Design the housing of a table-clamped hand mincer. Datum: shaft axis and the cutting plate's outer face, x = 0, x running toward the crank.

- Plate: 69.9 × 5.6 mm, rim notch 5.4 wide, 4.2 deep, must not turn.
- Knife: 62 mm across, to x = 15.1.
- Feed screw: 55.1 mm across there, 49.3 at x = 148.
- Its sleeve: 22.85 mm across, with a 32 × 3 flange thrusting on a face at x = 155.
- Ring nut: M78 × 3, x = 4 to 13.
- Clamp screw: M8, upward at x = 115.
- Table: 15 to 40 mm thick, top 95 mm below the axis, 1 mm pads between.
- Crank: beyond x = 192.

Meat drops in from above in 40 mm pieces. Loads: 150 N on the grip (radius 191, x = 257), 1,800 N clamping, 3 bar. Hand-washed. 20,000 a year; we can't heat-treat light-alloy castings.

One casting carries everything, so no joint sits where the leg bends. I choose A356, gravity die cast round a sand core; as cast it yields at about 90 MPa.

The plate's recess is 70.2 mm across and ends at x = 7, which leaves 1.4 mm behind the plate for wear. A 5 mm lug in it enters the notch. Eight ribs in the bore clear the feed screw by 0.6 mm and stop the meat from turning with it. Barrel walls are 4 mm. The hopper narrows from 86 × 108 mm to 48 × 50 mm, enough for the pieces.

A sideways push at the top tips the housing with 150 N × 286 mm = 43 N·m. The 80 mm wide foot lets its pads reach 36.5 mm out, so the clamp resists 1,800 N × 36.5 mm = 66 N·m. The spine is an I-section 25 mm deep, at about 40 MPa under the clamp's force; its lower inner corner has a 9 mm radius. The clamp's boss gives the M8 thread 25 mm. Mouth, rib crests and seat are turned, sole and recess milled.

CAD program (CadQuery, mm):

```python
"""Body."""

import math
import cadquery as cq

MOUTH_X = 3.3
MOUTH_D = 78
MOUTH_END = 15
MOUTH_CHAMFER = 1.8
RECESS_D, RECESS_X, CHAMBER_D, CHAMBER_X = 70.2, 7, 63.5, 15  # seat of a size 10 plate and room for its knife
LUG_W, LUG_X, LUG_R, LUG_RELIEF, LUG_RELIEF_R = 5, 1.5, 34.8, 2, 34.4  # the lug in the plate's notch: width, tip, outside of the tip, reliefs
BARREL_R, BARREL_END, TAPER, WALL = 35, 159, 0.022, 4  # radius at x = 0, and its loss a millimetre
BAND_H, BANDS = 1.4, ((0, 16), (90, 30), (180, 16), (270, 30))  # middle and half angle of each raised band
RIBS, RIB_W, RIB_H, RIB_END, BORE_END = 8, 3.5, 2.5, 153, 154  # ribs in the bore
BOSS_D, BOSS_END = 30, 177
SEAT_D, SEAT_LEAD, THRUST_D, THRUST_X = 23, 1.5, 33, 155  # seat of the bushing
STOCK, DRAFT, CAST_X = 1, 2, 0.5  # stock on machined faces, draft of the dies, front of the raw casting
HOPPER_X, HOPPER_TOP, RIM_T, RIM = 123, 67, 5, (47, 58)
HOPPER = ((0, 28, 29), (16, 29.5, 31), (32, 31.5, 33.5), (44, 34, 38), (54, 38.5, 46), (63.5, 45.5, 56.5))
THROAT = ((0, 24, 25), (16, 25.5, 27), (32, 27.5, 29.5), (46, 30.5, 34), (57, 35.5, 42.5), (HOPPER_TOP, 43, 54))
SEAM_R = 1.3  # the bead that the die's parting leaves down the hopper's front
TABLE_Z, SPINE_X, SPINE_BACK, ARM_TOP, ARM_BOTTOM = -94, 141, 166, -152, -174  # inside of the clamp's throat
LEG_TOP, LEG_SLANT, LEG_W, FLANGE_T = -28, 30, 21, 4.5
WEB_T, THIN_WEB_T, THIN_WEB_Z = 13, 6.5, -104  # thick where the crank twists the leg, thin below the foot
FOOT = ((0, 96, 143, 7.5, 11), (20, 97.5, 134, 6.5, 9), (40, 101, 125, 4.5, 5))  # y, toe, heel, thickness at each
WAIST, KNEE_Z = (139, -40), -91  # where the leg's back turns
WAIST_R, KNEE_R, HEEL_R, THROAT_R = 8, 40, 30, 9
INSTEP_Z, INSTEP_R, LEG_BLEND = -83.5, 6, 2  # where the leg blends into foot and barrel
SOLE_END, SOLE_R = SPINE_X - 0.3, 4  # the sole runs into the spine in a radius
HEEL_WEB = ((9.5, 144.5, (137, -80.5), -109), (12, 141, (136.5, -83), -105), (16, 137.5, (134.5, -85), -101.5), (28, 130, (128.5, -88.5), -96))  # from spine to heel: y, back, top and bottom
HEEL_WEB_FRONT = (118, -90)  # inside the foot
INSTEP_FLARE = ((-69, 128, 131, 9.5), (-76, 130, 135, 11), (-82, 127.5, 136.5, 14.5), (-88.5, 108, 129, 30))  # the front flange widens into the foot: z, front, back, half width
GUSSET_T, GUSSET = 5, ((98, -91, -87, 4), (138, -86, -64, 10))  # x, base, top and half width at the base
CLAMP_X, CLAMP_BOSS_D, CLAMP_BOSS_Z = 115, 22, (ARM_BOTTOM - 1, ARM_TOP + 2)
CLAMP_M = 8


def polar(r, angle):
    return r * math.cos(math.radians(angle)), r * math.sin(math.radians(angle))


def barrel_r(x):
    return BARREL_R - TAPER * x


def crest_r(x):
    return barrel_r(x) - WALL - RIB_H


def rounded_outline(corners):
    """A face from (corner, radius) pairs."""
    outline = cq.Face.makeFromWires(cq.Wire.makePolygon([cq.Vector(*at) for at, _ in corners], close=True))
    for at, radius in corners:
        if radius:
            corner = min(outline.Vertices(), key=lambda v: (v.Center() - cq.Vector(*at)).Length)
            outline = outline.fillet2D(radius, [corner])
    return outline


def turned(points, axis="Z", rounds=()):
    """A solid of revolution from (along, radius) corners; rounds: (corner, radius)."""
    plane = cq.Plane.named("ZX" if axis == "Z" else "XY")
    radii = dict(rounds)
    profile = rounded_outline([(at, radii.get(i, 0)) for i, at in enumerate(points)])
    return cq.Workplane(plane).add(profile.moved(plane.location)).revolve(360, (0, 0, 0), (1, 0, 0))


def lofted(wires, ruled=False):
    return cq.Workplane(obj=cq.Solid.makeLoft(wires, ruled))


def upright(wire, y):
    """Stands a wire up in the XZ plane, y in front of it."""
    return wire.moved(cq.Location(cq.Plane.XZ((0, -y, 0))))


def funnel(rows):
    return lofted([
        cq.Wire.makeEllipse(across, along, cq.Vector(HOPPER_X, 0, z), cq.Vector(0, 0, 1), cq.Vector(0, 1, 0))
        for z, along, across in rows
    ])


def band(middle, half):
    sections = []
    for x, sunk in ((MOUTH_END - 2, 0), (BARREL_END - 4, 0), (BARREL_END - 1, 3.5)):
        r = barrel_r(x) - sunk
        start, crown, end = [polar(r + BAND_H, middle + k * half) for k in (-1, 0, 1)]
        sections.append(
            cq.Workplane("YZ", origin=(x, 0, 0))
            .moveTo(*start)
            .threePointArc(crown, end)
            .lineTo(*polar(r - 2, middle + half + 9))
            .lineTo(*polar(r - 2, middle - half - 9))
            .close()
            .val()
        )
    return lofted(sections, ruled=True)


def leg():
    """The I-section from the barrel down round the table's edge; its front flange sweeps into the foot."""
    front = lambda z: (SPINE_X - math.tan(math.radians(LEG_SLANT)) * (z - TABLE_Z), z)
    corners = [(front(LEG_TOP), 0), (front(TABLE_Z), 0), ((SPINE_X, ARM_TOP), THROAT_R), ((CLAMP_X, ARM_TOP), 0),
               ((CLAMP_X, ARM_BOTTOM), 0), ((SPINE_BACK, ARM_BOTTOM), HEEL_R), ((SPINE_BACK, KNEE_Z), KNEE_R), (WAIST, WAIST_R), ((WAIST[0] + LEG_TOP - WAIST[1], LEG_TOP), 0)]
    instep = [(front(INSTEP_Z), INSTEP_R), ((CLAMP_X, INSTEP_Z - 3), 0), ((CLAMP_X, TABLE_Z + 2), 0), ((SPINE_X, TABLE_Z + 2), 1)]
    outline = rounded_outline(corners).outerWire()

    panel = cq.Face.makeFromWires(outline.offset2D(-FLANGE_T - 0.5)[0])
    panel = panel.fillet2D(2.5, [v for v in panel.Vertices() if v.Y > LEG_TOP - 6 or v.X < CLAMP_X + 6])

    lower = cq.Face.makeFromWires(outline.offset2D(-FLANGE_T - 3)[0])
    lower = lower.cut(cq.Face.makePlane(400, 400, (0, THIN_WEB_Z + 200, 0))).Faces()[0]
    lower = lower.fillet2D(2.5, [v for v in lower.Vertices() if v.Y > THIN_WEB_Z - 1 or v.X < CLAMP_X + 9])

    half = cq.Workplane("XY").add(rounded_outline(corners[:1] + instep + corners[2:])).extrude(LEG_W / 2, taper=DRAFT)
    for pocket, top, floor in ((panel, LEG_W / 2, WEB_T / 2), (lower, WEB_T / 2, THIN_WEB_T / 2)):
        mouth = pocket.outerWire()
        bottom = mouth.offset2D((floor - top) * math.tan(math.radians(5)))[0]
        half = half.cut(lofted([mouth.moved(cq.Location((0, 0, top))), bottom.moved(cq.Location((0, 0, floor)))], ruled=True))
        half = half.edges().filter(lambda e: abs(e.Center().z - floor) < 0.01).fillet(2)
    half = half.edges(">Z").fillet(1.6)
    return half.mirror("XY", union=True).rotate((0, 0, 0), (1, 0, 0), 90)


def at_leg_root(edge):
    """Whether an edge lies where the leg meets the band under the barrel."""
    p = edge.positionAt(0.5)
    on_band = abs(math.hypot(p.y, p.z) - barrel_r(p.x) - BAND_H) < 0.01
    return on_band and p.z < 0 and abs(p.y) < LEG_W / 2 and MOUTH_END + 10 < p.x < BARREL_END - 5


def foot():
    """The crowned foot, with the stock on its sole."""
    sections = []
    for y, toe, heel, toe_t, heel_t in FOOT:
        under = TABLE_Z - STOCK - (FOOT[-1][0] - y) * math.tan(math.radians(DRAFT))
        section = rounded_outline([((toe, under), 0), ((heel, under), 0), ((heel, TABLE_Z + heel_t), 2), ((toe, TABLE_Z + toe_t), 2)])
        sections.append(upright(section.outerWire(), y))
    return lofted(sections).faces("<Y").edges("not <Z").fillet(1.5).mirror("XZ", union=True)


def heel_web():
    """Fills the clamp's throat behind the foot, and sweeps each wing's heel into the spine."""
    outlines = [rounded_outline([(HEEL_WEB_FRONT, 0), ((back, bottom), 1), ((back, TABLE_Z + 1), 4), (top, 1)]).outerWire() for _, back, top, bottom in HEEL_WEB]
    sections = [upright(outline, row[0]) for outline, row in zip(outlines, HEEL_WEB)]
    middle = outlines[0].offset2D(HEEL_WEB[0][0] * math.tan(math.radians(DRAFT)), "intersection")[0]
    return (
        lofted(sections)
        .union(lofted([sections[0], upright(middle, 0)], ruled=True))
        .mirror("XZ", union=True)
    )


def instep_flare():
    """Blends the leg's front flange into the top of each wing."""
    return lofted([
        cq.Workplane("XY", origin=((front + back) / 2, 0, z)).slot2D(2 * half, back - front, 90).val()
        for z, front, back, half in INSTEP_FLARE
    ])


def gusset():
    """A round-backed rib that flares into the foot and ends inside the leg's front flange."""
    r = GUSSET_T / 2
    sections = []
    for x, base, top, flare in GUSSET:
        shoulder = top - r + 0.5
        sections.append(
            cq.Workplane("YZ", origin=(x, 0, 0))
            .moveTo(-r, shoulder)
            .threePointArc((0, top), (r, shoulder))
            .bezier([(r, shoulder), (r + 1, base + 1), (flare, base)])
            .lineTo(-flare, base)
            .bezier([(-flare, base), (-r - 1, base + 1), (-r, shoulder)])
            .close()
            .val()
        )
    across, down = polar(1, LEG_SLANT)
    flange = cq.Plane((SPINE_X + FLANGE_T / 2, 0, TABLE_Z), (0, 1, 0), (-across, 0, -down))
    return lofted(sections, ruled=True).cut(cq.Workplane(flange).rect(200, 200).extrude(-50))


def body_outside():
    """The body as the die forms it, solid and with its stock."""
    collar, lean = MOUTH_D / 2 + STOCK, math.tan(math.radians(DRAFT))
    body = turned([(CAST_X, 0), (CAST_X, collar - 7), (MOUTH_X - STOCK, collar), (MOUTH_END - STOCK, collar), (MOUTH_END + 3.5, barrel_r(MOUTH_END + 3.5)), (BARREL_END, barrel_r(BARREL_END)),
                   (BARREL_END + 1, BOSS_D / 2 + 0.5), (BOSS_END, BOSS_D / 2), (BOSS_END, 0)], "X", [(5, 3), (6, 2), (7, 1)])
    body = body.union(funnel(HOPPER))
    body = body.edges().filter(lambda e: e.geomType() == "BSPLINE" and e.BoundingBox().zmax < BARREL_R).fillet(3)

    seam = cq.Workplane("XZ").spline([(HOPPER_X - along + 0.3, z) for z, along, _ in HOPPER[1:]])
    start = cq.Plane(seam.val().startPoint(), normal=seam.val().tangentAt(0))
    body = body.union(cq.Workplane(start).circle(SEAM_R).sweep(seam))

    rim = cq.Workplane("XY", origin=(HOPPER_X, 0, HOPPER_TOP)).ellipse(*RIM).extrude(-RIM_T)
    body = body.union(rim.faces("|Z").edges().fillet(2.2))
    for middle, half in BANDS:
        body = body.union(band(middle, half))
    body = body.union(leg())
    body = body.edges().filter(at_leg_root).fillet(LEG_BLEND)
    body = body.union(foot()).union(heel_web()).union(instep_flare()).union(gusset())

    r, (low, high) = CLAMP_BOSS_D / 2, CLAMP_BOSS_Z
    boss = turned([(high, 0), (high - r * lean, r), (low + r * lean, r), (low, 0)], rounds=[(1, 1.5), (2, 1.5)])
    return body.union(boss.translate((CLAMP_X, 0, 0)))


def body_room():
    """What the sand core leaves open: the ribbed bore, the lead into the bushing's seat and the hopper's throat."""
    chamber, seat = CHAMBER_D / 2 - STOCK, SEAT_D / 2 - 1.5
    lead = SEAT_D / 2 + SEAT_LEAD + THRUST_X - BORE_END
    sections = []
    for x in (CHAMBER_X - 1, BORE_END):
        crest = crest_r(x) - STOCK
        rib = rounded_outline([((crest, RIB_W / 2), 0), ((crest, -RIB_W / 2), 0), ((crest + 6, -RIB_W / 2 - 3), 0), ((crest + 6, RIB_W / 2 + 3), 0)])
        ribs = [rib.rotate(cq.Vector(0, 0, 0), cq.Vector(0, 0, 1), 360 / RIBS * k) for k in range(RIBS)]
        bore = cq.Face.makeFromWires(cq.Wire.makeCircle(barrel_r(x) - WALL, cq.Vector(0, 0, 0), cq.Vector(0, 0, 1)))
        bore = bore.cut(*ribs).Faces()[0]
        bore = bore.fillet2D(1.5, bore.Vertices())
        sections.append(bore.outerWire().moved(cq.Location(cq.Plane.YZ((x, 0, 0)))))
    room = lofted(sections, ruled=True).faces(">X").edges().fillet(1.4)
    room = room.union(turned([(CAST_X, 0), (CAST_X, chamber), (CHAMBER_X - 1, chamber), (CHAMBER_X + 3, crest_r(CHAMBER_X) - 2), (CHAMBER_X + 3, lead), (BORE_END, lead), (BORE_END + lead - seat, seat),
                              (BOSS_END, seat), (BOSS_END, 0)], "X"))
    return room.union(funnel(THROAT))


r = MOUTH_D / 2
body = body_outside().cut(body_room())
# mouth, knife chamber, rib crests and bushing seat
body = body.cut(turned([(0, 0), (0, r + 3), (MOUTH_END + 3, r + 3), (MOUTH_END + 3, r), (MOUTH_X + MOUTH_CHAMFER, r), (MOUTH_X, r - MOUTH_CHAMFER), (MOUTH_X, LUG_R), (LUG_X, LUG_R),
                        (LUG_X, CHAMBER_D / 2), (CHAMBER_X, CHAMBER_D / 2), (CHAMBER_X + 3, crest_r(CHAMBER_X + 3)), (RIB_END, crest_r(RIB_END)), (RIB_END, THRUST_D / 2), (THRUST_X, THRUST_D / 2),
                        (THRUST_X, SEAT_D / 2), (BOSS_END, SEAT_D / 2), (BOSS_END, 0)], "X"))
# the plate's recess leaves the lug standing, with a relief at each root
recess = (
    cq.Sketch()
    .circle(RECESS_D / 2)
    .push([(0, -RECESS_D / 2)])
    .rect(LUG_W, RECESS_D, mode="s")
    .reset()
    .push([(side * (LUG_W + LUG_RELIEF) / 2, -LUG_RELIEF_R) for side in (-1, 1)])
    .circle(LUG_RELIEF / 2)
    .reset()
    .clean()
)
body = body.cut(cq.Workplane("YZ").placeSketch(recess).extrude(RECESS_X))
sole = cq.Workplane("XZ", origin=(SOLE_END - 30, 0, TABLE_Z - 8)).box(60, 16, 100).edges("|Y").fillet(SOLE_R)
body = body.cut(sole)
clamp = cq.Workplane("XY", origin=(CLAMP_X, 0, (ARM_TOP + ARM_BOTTOM) / 2)).circle(CLAMP_M / 2).extrude(20, both=True)
body = body.cut(clamp)

result = body
```
